A cart's front fork needs a backbone from its steering axis to its towing socket. Distances are ahead of that axis. A fixed head block of 22.5 mm radius surrounds the axis at the same height, and the fork swings 30° each way round it. A 20 mm square post, centred at 45 mm, supports the member from below. A flat plate 40 mm wide lies on top as far as 253 mm and carries a 13.5 kg battery, centred at 173 mm. The socket's rear face is at 408 mm; it is 60 mm high, 30 mm wide and braced from below. Someone towing may pull sideways with 100 N at 423 mm. The cart lives outdoors, and its maker builds one a year.

Steel box tube, 25 mm square with a 2 mm wall, gives flat faces for the plate above, the post below and the socket in front, so every joint is a plain fillet weld. It is 5 mm narrower than the socket and 15 mm narrower than the plate, which leaves room for those welds.

The tube starts 30 mm ahead of the axis. The head block is round about that axis, so the gap stays 7.5 mm at every steering angle and still leaves space for an end plug. From there to the socket makes 378 mm, with both ends sawn square.

The loads are small. The battery, carried between post and socket, bends the tube with 11 N m, about 9 MPa. The sideways pull acts 170 mm beyond the plate's end: 17 N m, about 14 MPa. No holes weaken the tube.

The part in CadQuery (millimetres):

```python
"""Tiller. Its x runs forward along the tube's middle from the rear end, which lies 30 mm ahead of the steering axis.

TILLER_FROM and TILLER_TO are places on the cart, counted from its rear axle and negative forward; the steering axis is at -1722.
"""

import cadquery as cq

WALL, TUBE_R = 2, 3
BOOM_TUBE = 25
TILLER_FROM = -1752
TILLER_TO = -2130

length = TILLER_FROM - TILLER_TO
bore = BOOM_TUBE - 2 * WALL

outside = cq.Workplane("YZ").rect(BOOM_TUBE, BOOM_TUBE).extrude(length).edges("|X").fillet(TUBE_R)
inside = cq.Workplane("YZ").rect(bore, bore).extrude(length).edges("|X").fillet(TUBE_R - WALL)

result = outside.cut(inside)
```
